Standing on the bench, this part carries 50 microscope slides (75–76.2 × 25–26 × 1.0–1.2 mm, 2.9 N) above a feed roller. Measure from the roller's axis at mid-length: two rubber rings, 24.8 mm across, on 6 mm wide wheels 33.5 mm either side, rise 0.5 mm above the slides' floor; the stack's back face is 12 mm behind. The roller is 76.6 mm long, comes out for new rings, and turns on the 11.5 mm stems of two knobs, which pull out sideways; the stems widen outward by 0.7° a side. A lift-off cover, inside 82.8 × 33.8 mm at the rim and 92.8 mm high, centred 1.7 mm behind the axis, rests 1.65 mm above the floor, at the front only outside a 78.4 mm exit, in which a 37 mm wide gate, level with the rim, lets one slide pass at a time; its walls lean in 0.5°, but its front must stand upright. Slides leave forwards, 5 mm free at each end. It has 130 × 135 mm of bench, must stand 15° tilts and ethanol, and 20,000 are made yearly.

Floor, bearings and cover seats must agree within tenths of a millimetre, so they belong in one piece. I injection mould it in ABS, with walls mostly 1.5 to 2.5 mm.

The magazine is open at the front for loading, 77.4 mm wide behind a 0.5 mm lead-in at its mouth. Two ribs down the back wall hold the glass corners off it. Two floor windows, 8 × 22 mm, let the rings through. The neck's four corners form the cover's seats, tilted 0.5° so that the drafted front wall stands upright.

The 11.7 mm bearing holes give the stems 0.2 mm of play and share their taper. Below them the pedestal is hollow and open, so the roller goes in and out from underneath. It spreads to a 98 × 121 mm flange against tipping. The ledge at the exit is only 60 mm wide, which leaves 8 mm of a 76 mm slide free at each end.

The model, in FreeCAD:

```python
"""Body. The origin is on the bench, in the middle of the flange; Y runs to the back, Z up. The roller's axis lies at Y = -1.2, Z = 52.2."""

import math

import FreeCAD as App
import Part
from FreeCAD import Vector

WALL = 2
DRAFT = 0.5
CORE_DRAFT = 1
RIB_DRAFT = 2
SLOPE = math.tan(math.radians(DRAFT))
EDGE_R, INSIDE_R = 0.8, 0.5
SLIDE_L = 76
SLIDE_W = 26
FLANGE_W, FLANGE_D, FLANGE_T, FLANGE_R = 98, 121, 2.5, 8
BODY_W = 83.2  # at the bench; the flanks have draft
HOLLOW_W = BODY_W - 2 * WALL  # at the open underside
ROOM_W, STACK_D = SLIDE_L + 1.4, SLIDE_W + 0.8  # stack room for ISO 8037-1 slides
MOUTH_LEAD = 0.5  # lead-in on the side walls
FRONT_FOOT, FRONT_ARCH_R = 52, 66
BACK_FOOT, BACK_ARCH_R = 51, 73  # lower half of the back
ARCH_Z = -1  # the arches' centres lie under the bench, which gives their feet draft
FLOOR_Z, ROOF_Z = 64, 157.5  # the floor is level with the ledge at the front, and rises to the back by its draft
FRONT_Y, MAGAZINE_D = -16, 33
MID_Y = FRONT_Y + MAGAZINE_D / 2
BACK_Y, BACK_LEAN = FRONT_Y + MAGAZINE_D - WALL, 2 * DRAFT  # inside of the back wall, at the floor; the front is upright, so the back takes the draft of both
RIB_Y, RIB_PITCH, RIB_W = FRONT_Y + STACK_D, 43.5, 2
RIB_LEAN = 1  # backward: the stack can rock as a slide is drawn, and falls forward again
LEDGE_W, LEDGE_D, LEDGE_R, LEDGE_H = 60, 6, 3.5, 14
WINDOW_W, WINDOW_D, WINDOW_PITCH, WINDOW_Y = 8, 22, 68, -3.5  # longer at the front, to clear the rings under the floor
GATE_GAP = 1.65  # from floor to seats and gate: one slide of up to 1.2 passes, two of 0.9 do not
SEAT_D = 2  # the neck stands out by this before and behind the magazine
SEAT = App.Placement(
    Vector(0, MID_Y, FLOOR_Z + SLOPE * (MID_Y - FRONT_Y) + GATE_GAP),
    App.Rotation(Vector(1, 0, 0), DRAFT),
)
RING_BORE = 18
RING_CORD = 3
GROOVE_D, FITTED_CORD = RING_BORE + 1, RING_CORD - 0.1
RING_R = GROOVE_D / 2 + FITTED_CORD
AXIS_Y = RIB_Y - SLIDE_W / 2 + 1  # 1 behind the stack's middle: the rings carry it, and its front edge stays down on the floor
RING_PROUD = 0.5  # over the floor at the axis; play takes 0.15 of it and fifty slides 0.14; under 0.25 the rings slip, over 0.65 thick slides strike the gate
RUN_Z = FLOOR_Z + SLOPE * (AXIS_Y - FRONT_Y) + RING_PROUD
AXIS_Z = RUN_Z - RING_R
ROLLER_L = 76.6  # its ends stop 0.3 short of the side walls
KEY_DRAFT = 0.7
KNOB_X = 48
STEM_D, STEM_L = 11.5, KNOB_X - ROLLER_L / 2
BEARING_D = STEM_D + 0.2
NOTCH_W = ROOM_W + 2 * MOUTH_LEAD


def prism(points, direction):
    """A closed polygon, extruded."""
    return Part.Face(Part.makePolygon(points + points[:1])).extrude(direction)


def rounded_rectangle(width, depth, radius, centre):
    """A level rectangle with rounded corners, as a wire."""
    x, y = width / 2 - radius, depth / 2 - radius
    corners = [(x, y, 0), (-x, y, 90), (-x, -y, 180), (x, -y, 270)]
    arcs = [
        Part.makeCircle(radius, centre + Vector(cx, cy, 0), Vector(0, 0, 1), angle, angle + 90)
        for cx, cy, angle in corners
    ]
    edges = []
    for i, arc in enumerate(arcs):
        edges += [Part.makeLine(arcs[i - 1].Vertexes[-1].Point, arc.Vertexes[0].Point), arc]
    return Part.Wire(edges)


def drafted_block(width, depth, radius, centre, height, draft):
    """A rounded rectangle carried up or down by height; it narrows by draft, or widens if that is negative."""
    inset = abs(height) * math.tan(math.radians(draft))
    start = rounded_rectangle(width, depth, radius, centre)
    end = rounded_rectangle(width - 2 * inset, depth - 2 * inset, radius - inset, centre + Vector(0, 0, height))
    return Part.makeLoft([start, end], True, True)


def pedestal_outline(inset, top):
    """The pedestal seen from the side: two arches, and the neck that rises from them to top."""
    length = 2 * BODY_W
    across = Vector(1, 0, 0)
    front = Part.makeCylinder(FRONT_ARCH_R - inset, length, Vector(-BODY_W, FRONT_ARCH_R - FRONT_FOOT, ARCH_Z), across)
    back = Part.makeCylinder(BACK_ARCH_R - inset, length, Vector(-BODY_W, BACK_FOOT - BACK_ARCH_R, ARCH_Z), across)
    arches = front.common(back).common(
        Part.makeBox(length, FLANGE_D, top, Vector(-BODY_W, -FLANGE_D / 2, 0))
    )
    foot = MAGAZINE_D / 2 + SEAT_D + SLOPE * FLOOR_Z - inset
    head = foot - SLOPE * top
    neck = prism(
        [
            Vector(-BODY_W, MID_Y - foot, 0),
            Vector(-BODY_W, MID_Y + foot, 0),
            Vector(-BODY_W, MID_Y + head, top),
            Vector(-BODY_W, MID_Y - head, top),
        ],
        across * length,
    )
    outline = arches.fuse(neck).removeSplitter()
    corners = [
        e for e in outline.Edges
        if abs(e.CenterOfMass.x) < 1 and 1 < e.CenterOfMass.z < top - 1
    ]
    return outline.makeFillet(max(inset, INSIDE_R), corners)


def magazine_outline():
    """The magazine seen from the side, carried on down into the pedestal."""
    lean = math.tan(math.radians(BACK_LEAN))
    foot_y = FRONT_Y + MAGAZINE_D + FLOOR_Z * lean
    outline = prism(
        [
            Vector(-BODY_W, FRONT_Y, 0),
            Vector(-BODY_W, foot_y, 0),
            Vector(-BODY_W, foot_y - ROOF_Z * lean, ROOF_Z),
            Vector(-BODY_W, FRONT_Y, ROOF_Z),
        ],
        Vector(2 * BODY_W, 0, 0),
    )
    corners = [
        e for e in outline.Edges
        if abs(e.CenterOfMass.x) < 1 and e.CenterOfMass.z > ROOF_Z - 0.01
    ]
    return outline.makeFillet(1, corners)


def between_flanks(outline, width, draft, radius):
    """A side outline, carried across between two drafted flanks with rounded edges."""
    height = ROOF_Z + 1
    foot = width / 2
    head = foot - height * math.tan(math.radians(draft))
    wedge = prism(
        [
            Vector(-foot, -FLANGE_D, 0),
            Vector(foot, -FLANGE_D, 0),
            Vector(head, -FLANGE_D, height),
            Vector(-head, -FLANGE_D, height),
        ],
        Vector(0, 2 * FLANGE_D, 0),
    )
    block = outline.common(wedge)
    flanks = sorted(block.Faces, key=lambda f: f.CenterOfMass.x)
    edges = [e for e in flanks[0].Edges + flanks[-1].Edges if e.CenterOfMass.z > 1]
    return block.makeFillet(radius, edges)


def pedestal_room():
    """The hollow under the floor and the ledge, with the two windows through which the rings rise."""
    room = between_flanks(pedestal_outline(WALL, FLOOR_Z - WALL), HOLLOW_W, CORE_DRAFT, INSIDE_R)
    ledge_room = drafted_block(
        LEDGE_W - 2 * WALL, 2 * (LEDGE_D - WALL), LEDGE_R - WALL,
        Vector(0, FRONT_Y, FLOOR_Z - WALL), -LEDGE_H, -CORE_DRAFT,
    )
    windows = [
        drafted_block(
            WINDOW_W, WINDOW_D, INSIDE_R,
            Vector(side * WINDOW_PITCH / 2, WINDOW_Y, FLOOR_Z - WALL - 1), 2 * WALL, CORE_DRAFT,
        )
        for side in (-1, 1)
    ]
    return room.multiFuse([ledge_room] + windows).removeSplitter()


def rib():
    """One round-nosed rib, in the middle of the back wall."""
    slant = math.radians(RIB_DRAFT)
    nose_r = 0.6
    nose_w = RIB_W / 2 - (BACK_Y - RIB_Y) * math.tan(slant)
    x = nose_w + nose_r * math.tan(slant) - nose_r / math.cos(slant)
    y = RIB_Y + nose_r
    up = Vector(0, 0, 1)
    left = Part.makeCircle(nose_r, Vector(-x, y, FLOOR_Z), up, 180 + RIB_DRAFT, 270)
    right = Part.makeCircle(nose_r, Vector(x, y, FLOOR_Z), up, 270, 360 - RIB_DRAFT)
    nose = Part.makeLine(left.Vertexes[-1].Point, right.Vertexes[0].Point)
    root = Part.makePolygon([
        right.Vertexes[-1].Point,
        Vector(RIB_W / 2, BACK_Y, FLOOR_Z),
        Vector(-RIB_W / 2, BACK_Y, FLOOR_Z),
        left.Vertexes[0].Point,
    ])
    profile = Part.Face(Part.Wire([left, nose, right] + root.Edges))
    height = ROOF_Z - FLOOR_Z
    return profile.extrude(Vector(0, height * math.tan(math.radians(RIB_LEAN)), height))


def stack_room():
    """The inside of the magazine, open at the front, less the two round-nosed ribs that the stack lies against."""
    sections = []
    for depth in (0, MAGAZINE_D):
        inset = SLOPE * depth
        x, y = ROOM_W / 2 - inset, FRONT_Y + depth
        low, high = FLOOR_Z + inset, ROOF_Z - WALL - inset
        sections.append(Part.makePolygon([
            Vector(-x, y, low), Vector(x, y, low), Vector(x, y, high), Vector(-x, y, high), Vector(-x, y, low),
        ]))
    room = Part.makeLoft(sections, True, True)
    behind = Part.makeBox(2 * FLANGE_W, FLANGE_D, 2 * ROOF_Z, Vector(-FLANGE_W, 0, -ROOF_Z))
    behind.Placement = App.Placement(Vector(0, BACK_Y, FLOOR_Z), App.Rotation(Vector(1, 0, 0), BACK_LEAN))
    room = room.cut(behind)
    room = room.makeFillet(INSIDE_R, [e for e in room.Edges if e.CenterOfMass.y > FRONT_Y + 1])

    lead_d = 3 * MOUTH_LEAD
    mouth = prism(
        [
            Vector(-NOTCH_W / 2, FRONT_Y, FLOOR_Z),
            Vector(NOTCH_W / 2, FRONT_Y, FLOOR_Z),
            Vector(NOTCH_W / 2 - lead_d, FRONT_Y + lead_d, FLOOR_Z + SLOPE * lead_d),
            Vector(-NOTCH_W / 2 + lead_d, FRONT_Y + lead_d, FLOOR_Z + SLOPE * lead_d),
        ],
        Vector(0, 0, ROOF_Z - WALL - FLOOR_Z - 2 * INSIDE_R),
    )
    room = room.fuse(mouth).removeSplitter()

    for side in (-1, 1):
        room = room.cut(rib().translated(Vector(side * RIB_PITCH / 2, 0, 0)))
    return room


def bearing(side, length):
    """The bore through one flank, with the taper of the knob's stem."""
    return Part.makeCone(
        BEARING_D / 2,
        BEARING_D / 2 + length * math.tan(math.radians(KEY_DRAFT)),
        length,
        Vector(side * ROLLER_L / 2, AXIS_Y, AXIS_Z),
        Vector(side, 0, 0),
    )


# Pedestal; between the cover's seats its neck is cut down to the floor
body = between_flanks(pedestal_outline(0, FLOOR_Z + 2 * WALL), BODY_W, DRAFT, EDGE_R)
above = Part.makeBox(FLANGE_W, FLANGE_D, ROOF_Z, Vector(-FLANGE_W / 2, -FLANGE_D / 2, 0))
above.Placement = SEAT
body = body.cut(above)
body = body.cut(Part.makeBox(NOTCH_W, FLANGE_D, 2 * WALL, Vector(-NOTCH_W / 2, -FLANGE_D / 2, FLOOR_Z)))
body = body.makeFillet(INSIDE_R, [
    e for e in body.Edges
    if abs(e.CenterOfMass.z - FLOOR_Z) < 0.1 and e.BoundBox.YLength < 0.01
])

# Ledge: shorter than a slide, whose ends stay free for the fingers
ledge = drafted_block(LEDGE_W, 2 * LEDGE_D, LEDGE_R, Vector(0, FRONT_Y, FLOOR_Z), -LEDGE_H, -CORE_DRAFT)
ledge = ledge.makeFillet(1, [e for e in ledge.Edges if e.BoundBox.ZMin > FLOOR_Z - 0.01])
body = body.fuse(ledge).removeSplitter()

# Magazine
body = body.fuse(between_flanks(magazine_outline(), BODY_W, DRAFT, EDGE_R)).removeSplitter()

# Flange
flange = drafted_block(FLANGE_W, FLANGE_D, FLANGE_R, Vector(0, 0, 0), FLANGE_T, RIB_DRAFT)
flange = flange.makeFillet(1.2, [e for e in flange.Edges if e.BoundBox.ZMin > FLANGE_T - 0.01])
body = body.fuse(flange).removeSplitter()
body = body.makeFillet(INSIDE_R, [
    e for e in body.Edges
    if all(abs(v.Z - FLANGE_T) < 0.01 for v in e.Vertexes)
    and abs(e.CenterOfMass.x) < BODY_W / 2
    and abs(e.CenterOfMass.y) < FRONT_FOOT
])

# Hollows and bearings
body = body.cut(stack_room())
body = body.cut(pedestal_room())
for side in (-1, 1):
    body = body.cut(bearing(side, STEM_L))

result = body
Part.show(result)
```
